Design the guide that locates two battery packs on a drone's flat sheet tray. Each pack weighs 4 kg and measures 92 mm wide by 236 mm long, either of which may be 2 mm over or under; they stand side by side with nominal centres 49 mm from the middle plane, and slide in from the front. They are 164 mm high; a padded beam above holds them down, and a strap passes round their backs 95 mm above the tray. With the drone's vertical axis as datum, a sprung gate stops each pack's front at y = −128 mm. Screw heads 1.7 mm high stand on the tray at x = ±77.5, y = ±95 mm and at x = ±20, y = −120.5 mm; uprights begin at x = ±109 mm. Foam pads, 24 mm long, 20 mm high and 14 mm deep, are to press each pack inward and forward, squeezed 2.5 mm by a nominal pack. Braking in the van gives 3 g, or 118 N a pack, in rain or sun; 200 a year.

Pack scatter sets the lanes. Each is 94.5 mm wide between a 6 mm middle wall and a 7 mm outer one, so a 94 mm pack still enters. The middle wall is the reference; one pad at the side and one behind push the pack against it and its gate.

Each pad sits in a pocket whose back is 11.5 mm from a nominal pack, which gives the 2.5 mm squeeze. The pocket walls rise to 23 mm to hold the pad's full height; elsewhere 12 mm of wall is enough to guide.

Packs ride on two runners 3 mm high, over the 1.7 mm screw heads and beside them. The runners start with a ramp and the lane mouths flare by 1.5 mm a side, so a pack pushed in carelessly finds its way.

The middle wall and the runners need more hold than the back wall gives them, 238 mm from the mouth. Held there alone, and with the other lane empty, a sideways push of 40 MPa × 72 mm³ / 238 mm = 12 N at the mouth would break the 6 × 12 mm wall, and the 3 mm runners could buckle sideways under an entering pack. So the middle wall has three screws of its own, at x = 0, y = −105, −20 and 60 mm. Only 22.5 mm of it stands free in front of the first, and the same sum gives 128 N there, over a pack's 118 N. The tray's designer is asked for three 3.4 mm holes to match. The tray is also the rain lid over the electronics, and the holes at y = −20 and 60 mm open above the power board, so those two screws go in with neutral silicone sealant in the tray's holes and under their heads. At the same three places a bar 10 mm wide and 2 mm high crosses each lane and joins its runners to both walls; it clears the screw heads, and the pack by 1 mm. Rain that gathers behind a bar spills over it before it reaches the pack.

Nine pilot holes take thread-forming screws from under the tray. One ASA print joins both lanes, so their spacing needs no setting, and at 200 a year no mould has to be paid for.

The part in CadQuery (millimetres):

```python
"""Pack fence. Two lanes with flared mouths: each pack slides on two runners, and pads press it against the middle wall and its latch."""

import cadquery as cq

RUNNER_H = 3
PACK_W = 92
PACK_L = 236
PACK_X = 49
PACK_FRONT = -128
FENCE_W, FENCE_H, PACK_GAP = 7, 12, 2.5      # the bay takes packs 2 mm over or under size
PAD_L, PAD_H, PAD_T, PAD_SQUEEZE = 24, 14, 20, 2.5   # soft foam blocks with ramps
FENCE_X = PACK_X + PACK_W / 2 + PACK_GAP
PACK_BACK, TRAY_FRONT = PACK_FRONT + PACK_L, PACK_FRONT + 0.5
FENCE_Y = PACK_BACK + PACK_GAP
WALL_SCREWS, CROSS_W, CROSS_H = (-105, -20, 60), 10, 2   # along the middle wall, with a cross bar at each
FENCE_SCREWS = ([(s * (FENCE_X + FENCE_W / 2), y) for s in (-1, 1) for y in (-105, 60)] + [(s * 28, FENCE_Y + FENCE_W / 2) for s in (-1, 1)]
                + [(0, y) for y in WALL_SCREWS])   # those at y = -20 and 60 are sealed in the tray
PILOT = 2.3                                  # for 2.9 mm thread-forming screws


def block(x0, x1, y0, y1, z0, z1):
    return cq.Workplane(origin=(x0, y0, z0)).box(x1 - x0, y1 - y0, z1 - z0, centered=False)


LANE_PADS = [cq.Location((x, y, 0), (0, 0, 1), angle) * cq.Location((0, PAD_SQUEEZE - PAD_H, 0)) for s in (-1, 1)
             for x, y, angle in ((s * PACK_X, PACK_BACK, 180), (s * (PACK_X + PACK_W / 2), 0, 90 * s))]

wall = PACK_X - PACK_W / 2
lane = [(wall - 1.5, TRAY_FRONT), (wall, TRAY_FRONT + 10), (wall, FENCE_Y), (FENCE_X, FENCE_Y), (FENCE_X, TRAY_FRONT + 10), (FENCE_X + 1.5, TRAY_FRONT)]

part = block(-FENCE_X - FENCE_W, FENCE_X + FENCE_W, TRAY_FRONT, FENCE_Y + FENCE_W, 0, FENCE_H).edges("|Z").fillet(3)

holder = block(-PAD_L / 2 - 3, PAD_L / 2 + 3, -1.6, PAD_H, 0, RUNNER_H + PAD_T)
pocket = block(-PAD_L / 2 - 0.5, PAD_L / 2 + 0.5, 0, PAD_H, RUNNER_H, RUNNER_H + PAD_T)
for place in LANE_PADS:
    part = part.union(cq.Workplane(obj=holder.val().moved(place)))
    part = part.cut(cq.Workplane(obj=pocket.val().moved(place)))

for s in (-1, 1):
    part = part.cut(cq.Workplane("XY").polyline([(s * x, y) for x, y in lane]).close().extrude(RUNNER_H + PAD_T))
    for u in (s * PACK_X - 20, s * PACK_X + 20):
        runner = (
            cq.Workplane("YZ", origin=(u - 1.5, 0, 0))
            .polyline([(TRAY_FRONT, 0), (TRAY_FRONT, 1), (TRAY_FRONT + 6, RUNNER_H), (FENCE_Y, RUNNER_H), (FENCE_Y, 0)])
            .close()
            .extrude(3)
        )
        part = part.union(runner)

for y in WALL_SCREWS:                        # bars that join the runners to the walls, below the packs
    part = part.union(block(-FENCE_X, FENCE_X, y - CROSS_W / 2, y + CROSS_W / 2, 0, CROSS_H))

part = part.cut(cq.Workplane("XY").pushPoints(FENCE_SCREWS).circle(PILOT / 2).extrude(9.5))

result = part
```
